Separate the front intake space of a cooled electronics box from the cards behind it, and carry the fan. The rear face lies at y 353, measured forward from the box's rear; x is from the centreline, z from the front plate's lower edge.

The tray floor is at z 16.1, with lips to z 33.1 whose inner faces are at x ±98.7. The cover's inside is at x ±99.8 and z 160.9. M3 screws come up at y 360, x 0 and ±88, and down at y 360, x ±61. The fan is 80 x 80 x 25 and weighs 80 g. It has a 76 bore and holes on 71.5 x 71.5, sits on the rear face at x −24, z 72, and is held by 5 mm screws that must come out from the front; with the cover off, it then lifts out upward behind the sheet.

An air pocket behind, from x 22 to 98, feeds the front space; the front cable passes there too. Its wall is screwed on with M3 at x 28, z 30 and 147. A tie bar meets the rear face with an M3 thread at x −82, z 148. 600 a year.

1 mm DC01 steel is enough for an 80 g fan. The blank is laser-cut, bent four times and zinc-plated. The 14 mm flanges point forward, away from the cards, and the top and bottom ones take clinch nuts for the cover and tray screws. The side flanges start above the tray's lips, at z 33.6.

The fan hole is 76 mm, the same as the fan's bore, so the sheet doesn't mask the blades. Its four screw holes are 5.5 mm. The screws pass through from the front and bite into the fan.

A 54 x 120 mm window lets the pocket's air through to the front and leaves room for the cable. Between window and fan hole there are 24 mm of steel, and the screws of the pocket's wall go there. Those holes and the tie bar's are 3.8 mm, to allow for bending errors in the neighbours.

CAD program (FreeCAD, mm):

```python
"""Bulkhead."""

import FreeCAD as App
import Part
from FreeCAD import Vector

T, BEND_R, FLANGE, SCREW_IN = 1, 1, 14, 7
RELIEF = BEND_R + 1.5 * T
CLEAR_M3 = 3.8
CLINCH_M3 = 4.2
W = 201.6
H = 146.8
PLATE_H = 177
BOTTOM, TOP = (PLATE_H - H) / 2, (PLATE_H + H) / 2
FLOOR = BOTTOM + T
CEILING = TOP - T
PAN_X = W / 2 - T - 0.3
TRAY_LIP = 18
TOP_SCREW_X = 61
FOOT_SCREW_X = 88
BULKHEAD_Y = 353
FAN_X = -24
FAN_Z = 72
FAN_PITCH = 71.5
FAN_BORE = 76
BAFFLE_X, BAFFLE_SCREW_Z = 21, (30, 147)
INTAKE_X, INTAKE = 65, (54, 120)
WALL_TOP = 154
BAR_TONGUE_X = 82
UP = Vector(0, 0, 1)
DOWN = Vector(0, 0, -1)
RIGHT = Vector(1, 0, 0)
BACK = Vector(0, -1, 0)
FORE = Vector(0, 1, 0)

BULKHEAD_TOP = [Vector(x, BULKHEAD_Y + SCREW_IN, TOP) for x in (-TOP_SCREW_X, TOP_SCREW_X)]
BULKHEAD_FOOT = [Vector(x, BULKHEAD_Y + SCREW_IN, BOTTOM) for x in (-FOOT_SCREW_X, 0, FOOT_SCREW_X)]
BAR_ANCHOR = Vector(-BAR_TONGUE_X, BULKHEAD_Y + T, WALL_TOP + T - SCREW_IN)
BAFFLE_SEATS = [Vector(BAFFLE_X + SCREW_IN, BULKHEAD_Y + T, z) for z in BAFFLE_SCREW_Z]
FAN_SEAT = Vector(FAN_X, BULKHEAD_Y, FAN_Z)
FAN_SCREWS = [FAN_SEAT + Vector(i * FAN_PITCH / 2, T, k * FAN_PITCH / 2) for i in (-1, 1) for k in (-1, 1)]  # from the front


def block(low, high, along, radius):
    """A box between two corners, with its two rear edges along the given direction rounded."""
    size = high - low
    box = Part.makeBox(size.x, size.y, size.z, low)
    edges = [
        e for e in box.Edges
        if abs(e.CenterOfMass.y - low.y) < 1e-6 and e.Curve.Direction.cross(along).Length < 1e-6
    ]
    return box.makeFillet(radius, edges)


def fold(low, high, along):
    """Bent sheet that fills the box between two corners, open to the front, with its bends along the given direction."""
    side = (Vector(1, 0, 1) - along) * T
    outside = block(low, high, along, BEND_R + T)
    inside = block(low + side + FORE * T, high - side + FORE * T, along, BEND_R)
    return outside.cut(inside)


def pierce(body, places, out, d):
    """Drills into the faces at the places, against their outward direction."""
    return body.cut([Part.makeCylinder(d / 2, 3 * T, p, out * -1) for p in places])


def pan(y):
    """A cross panel with four flanges toward the front; the side flanges end above the tray's lips."""
    tip, x = y + FLANGE, PAN_X - RELIEF
    upright = fold(Vector(-x, y, FLOOR), Vector(x, tip, CEILING), RIGHT)
    across = fold(Vector(-PAN_X, y, BOTTOM + TRAY_LIP + T / 2), Vector(PAN_X, tip, CEILING - RELIEF), UP)
    return upright.fuse(across).removeSplitter()


part = pan(BULKHEAD_Y)

intake = Part.makeBox(
    INTAKE[0], T, INTAKE[1],
    Vector(INTAKE_X - INTAKE[0] / 2, BULKHEAD_Y, PLATE_H / 2 - INTAKE[1] / 2),
)
intake = intake.makeFillet(4, [e for e in intake.Edges if e.Curve.Direction.cross(FORE).Length < 1e-6])
part = part.cut(intake)

part = pierce(part, [FAN_SEAT], BACK, FAN_BORE)
part = pierce(part, BULKHEAD_TOP, UP, CLINCH_M3)
part = pierce(part, BULKHEAD_FOOT, DOWN, CLINCH_M3)
part = pierce(part, FAN_SCREWS, FORE, 5.5)
part = pierce(part, [BAR_ANCHOR, *BAFFLE_SEATS], FORE, CLEAR_M3)

result = part
Part.show(result)
```
